A robot's lower arm has its drives in one beam. This part is the other beam: it supports shoulder and elbow on the far side and carries the harness. Datum: the shoulder axis at the face of the box that joins the beams; x front, z toward the elbow, w outward.

- Bearings, outer rings from w 0: 125 × 13 mm at z 0; 78 × 10 mm at z 270. Both must slide in; up to 1.2 kN each.
- Box: M4 threads at x ±36.5, z 101 and 133; 4 mm pins at x ±36.5, z 117.
- Cover: rim at w 33; M3 at x ±49, z 44 and x ±36, z 240.
- Harness enters through the shoulder and leaves through the elbow. A bracket for it needs two M3 at x −17, z 136 and 144.
- The elbow motor's leads come through near x 14, z 115.
- A gauge with two 3 mm pins, one on each side of a joint, sets the joint's zero. Its holes in this part are at w 6: in the rear edge at z 0 and in the front edge at z 270.
- It goes on after both joints are built, without shims. Dry room; 3,000 a year.

Two bearing seats 270 mm apart have to line up with joints that are already built, so position matters more than strength. Both seats, the pin hole and the pin slot are cut in one set-up. One pin locates the plate; the slot lets the other only square it, so a small error in their 73 mm spacing does not jam it.

The seats are 0.02 mm over the rings and 0.5 mm deeper, so the bearings slide in and find their own place. A lip 2.5 mm high backs each ring and leaves the middle open for the wires.

The rest is a trough: a 5 mm floor, 4.5 mm walls and a depth of 28 mm for the harness, with lugs for the cover's screws. A window lets the motor's leads in.

The whole shape draws from a gravity die without a core. The die pays at this volume, and only faces, seats and holes are machined.

CAD program (CadQuery, mm):

```python
"""Side plate. Here y runs outward from the arm's middle plane, so the brief's w 0 is y 55; x and z are the brief's."""

import math
import cadquery as cq

ARM_LENGTH = 270
DRAFT = 1.5
SLOPE = math.tan(math.radians(DRAFT))
STOCK = 2  # on cast faces that are machined
SEAT_LEAD = 0.3
SLIP = 0.02  # the play of a bearing's ring that floats, and of a dowel across its slot
SLOT_ROOM = 0.6  # a dowel's slot is so much longer than wide, along the radius
ARM_R1, ARM_R2, ARM_BLEND, ARM_TAPER = 71, 47, 130, 1.2
ARM_IN = 55
SIDE_FLOOR, SIDE_RIM, SIDE_WALL = 60, 88, 4.5
MOTOR3_Z = 115
ARM_COVER_SCREWS = [(s * x, z) for x, z in ((49, 44), (36, 240)) for s in (1, -1)]
BEARING2 = (125, 13)  # outside, width
BEARING3 = (78, 10)
BEARINGS = [(*BEARING2, 0), (*BEARING3, ARM_LENGTH)]  # outside, width, z
FLOAT = 0.5
GAUGE_PIN = 3
BRACKET_HOLE = 9.5
BRACKET_PITCH = 8
X, Y = (1, 0, 0), (0, 1, 0)
BACK, RIGHT, DOWN = (-1, 0, 0), (0, -1, 0), (0, 0, -1)

TIE_SCREWS = [(s * 36.5, z) for s in (1, -1) for z in (101, 133)]
TIE_PINS = [(s * 36.5, 117) for s in (1, -1)]
BRACKET_FEET = [(-7.5 - BRACKET_HOLE, 140 + s * BRACKET_PITCH / 2) for s in (1, -1)]


def turned(axis, profile, at=(0, 0, 0)):
    """Revolves corners (radius, height) about an axis through a point."""
    normal = cq.Vector(DOWN).cross(cq.Vector(axis))
    return (
        cq.Workplane(cq.Plane(at, DOWN, normal))
        .polyline(profile)
        .close()
        .revolve(360, (0, 0, 0), (0, 1, 0))
    )


def boss(z, radius, start, end):
    """A drafted boss that has its radius at its end."""
    foot = radius + SLOPE * (end - start)
    return turned(Y, [(0, start), (foot, start), (radius, end), (0, end)], (0, 0, z))


def keyhole(y, inset):
    """The lower arm's outline: two rounds, slightly tapered flanks and a blend into the shoulder."""
    reach = ARM_R2 + ARM_LENGTH * math.sin(math.radians(ARM_TAPER)) + ARM_BLEND
    taper = math.radians(ARM_TAPER)
    turn = taper + math.acos(reach / (ARM_R1 + ARM_BLEND))
    radial = cq.Vector(math.cos(turn), math.sin(turn))
    flank = cq.Vector(math.cos(taper), math.sin(taper))
    centre = radial * (ARM_R1 + ARM_BLEND)
    ahead = [
        radial * (ARM_R1 - inset),
        centre - (radial + flank).normalized() * (ARM_BLEND + inset),
        centre - flank * (ARM_BLEND + inset),
        cq.Vector(0, ARM_LENGTH) + flank * (ARM_R2 - inset),
    ]
    ahead = [(p.x, p.y) for p in ahead]
    behind = [(-u, v) for u, v in ahead]
    return (
        cq.Workplane("XZ", origin=(0, y, 0))
        .moveTo(*behind[0])
        .threePointArc((0, inset - ARM_R1), ahead[0])
        .threePointArc(ahead[1], ahead[2])
        .lineTo(*ahead[3])
        .threePointArc((0, ARM_LENGTH + ARM_R2 - inset), behind[3])
        .lineTo(*behind[2])
        .threePointArc(behind[1], behind[0])
        .close()
        .val()
    )


def arm_prism(start, end, wall=0):
    """The arm's drafted outline between two heights, inside a wall."""
    wires = [keyhole(y, wall + (SIDE_RIM - y) * SLOPE) for y in (start, end)]
    return cq.Workplane(obj=cq.Solid.makeLoft(wires, True))


def drafted(x0, x1, z0, z1, radius, start, end):
    """A rounded box across the arm that has this size at its end, and is larger at its start."""
    grow = (end - start) * SLOPE
    large = (
        cq.Sketch()
        .rect(x1 - x0 + 2 * grow, z1 - z0 + 2 * grow)
        .vertices()
        .fillet(radius + grow)
        .reset()
    )
    small = cq.Sketch().rect(x1 - x0, z1 - z0).vertices().fillet(radius).reset()
    return (
        cq.Workplane("XZ", origin=((x0 + x1) / 2, start, (z0 + z1) / 2))
        .placeSketch(large, small.moved(cq.Location(cq.Vector(0, 0, start - end))))
        .loft(ruled=True)
    )


# the room inside the walls
rim = SIDE_RIM + STOCK + 1
room = arm_prism(SIDE_FLOOR, rim, SIDE_WALL).faces("<Y").edges().fillet(3)
for x, z in ARM_COVER_SCREWS:  # lugs on the wall for the cover's screws
    x0, x1 = sorted((x - math.copysign(4.5, x), x * 1.6))
    room = room.cut(drafted(x0, x1, z - 4.5, z + 4.5, 4, ARM_IN, rim + 1))
room = room.cut(drafted(-60, 60, 238, ARM_LENGTH, 4, ARM_IN, ARM_IN + BEARING3[1] + 4))
for outside, width, z in BEARINGS:
    room = room.cut(boss(z, outside / 2 + 5.5, ARM_IN, ARM_IN + width + 4))

# the casting
plate = arm_prism(ARM_IN - STOCK, SIDE_RIM + STOCK).cut(room)
for outside, width, z in BEARINGS:
    plate = plate.cut(boss(z, outside / 2 - 2.5, ARM_IN - STOCK, ARM_IN + width + 4))
plate = plate.cut(
    drafted(-3, 31, MOTOR3_Z - 21, MOTOR3_Z + 21, 6, ARM_IN - STOCK, SIDE_FLOOR)
)  # window for the leads of motor 3

# machined faces
plate = plate.intersect(
    cq.Workplane("XY")
    .box(180, SIDE_RIM - ARM_IN, 420, centered=False)
    .translate((-90, ARM_IN, -90))
)

# bearing seats, with a lead-in
for outside, width, z in BEARINGS:
    r, depth = (outside + SLIP) / 2, width + FLOAT
    seat = [
        (0, -STOCK),
        (r + SEAT_LEAD, -STOCK),
        (r + SEAT_LEAD, 0),
        (r, SEAT_LEAD),
        (r, depth),
        (0, depth),
    ]
    plate = plate.cut(turned(Y, seat, (0, ARM_IN, z)))

# holes through the floor: tie screws with their spot faces, dowel, bracket screws
floor = cq.Workplane("XZ", origin=(0, SIDE_FLOOR, 0))
thickness = SIDE_FLOOR - ARM_IN
plate = (
    plate.cut(floor.pushPoints(TIE_SCREWS).circle(4.5 / 2).extrude(thickness))
    .cut(floor.pushPoints(TIE_SCREWS).circle(8 / 2).extrude(0.5))
    .cut(floor.pushPoints(TIE_PINS[:1]).circle(4 / 2).extrude(thickness))
    .cut(floor.pushPoints(BRACKET_FEET).circle(3 / 2).extrude(thickness))
)

# tapped M3 holes for the cover, 7 deep, with the drill's tip
tapped = [(0, 0), (1.5, 0), (1.5, 7), (1.25, 7), (1.25, 8), (0, 8.75)]
for x, z in ARM_COVER_SCREWS:
    plate = plate.cut(turned(RIGHT, tapped, (x, SIDE_RIM, z)))

# one of a pair across each joint, which take the two pins of a gauge only at the axis's zero
r = GAUGE_PIN / 2
gauge = [(0, 0), (r, 0), (r, GAUGE_PIN), (0, GAUGE_PIN + 0.6 * r)]
plate = plate.cut(turned(X, gauge, (-ARM_R1, ARM_IN + 6, 0)))
plate = plate.cut(turned(BACK, gauge, (ARM_R2, ARM_IN + 6, ARM_LENGTH)))

# the second dowel's slot points to the first dowel, and has a lead-in where its dowel enters
slot_width = 4 + SLIP
mouth_width = slot_width + 2 * SEAT_LEAD
mouth = cq.Workplane("ZX", origin=(TIE_PINS[1][0], ARM_IN, TIE_PINS[1][1]))
plate = plate.cut(
    mouth.slot2D(slot_width + SLOT_ROOM, slot_width, 90).extrude(thickness)
)
mouth = cq.Workplane("ZX", origin=(TIE_PINS[1][0], ARM_IN, TIE_PINS[1][1]))
plate = plate.cut(
    mouth.slot2D(mouth_width + SLOT_ROOM, mouth_width, 90).extrude(2 * SEAT_LEAD, taper=45)
)

result = plate
```
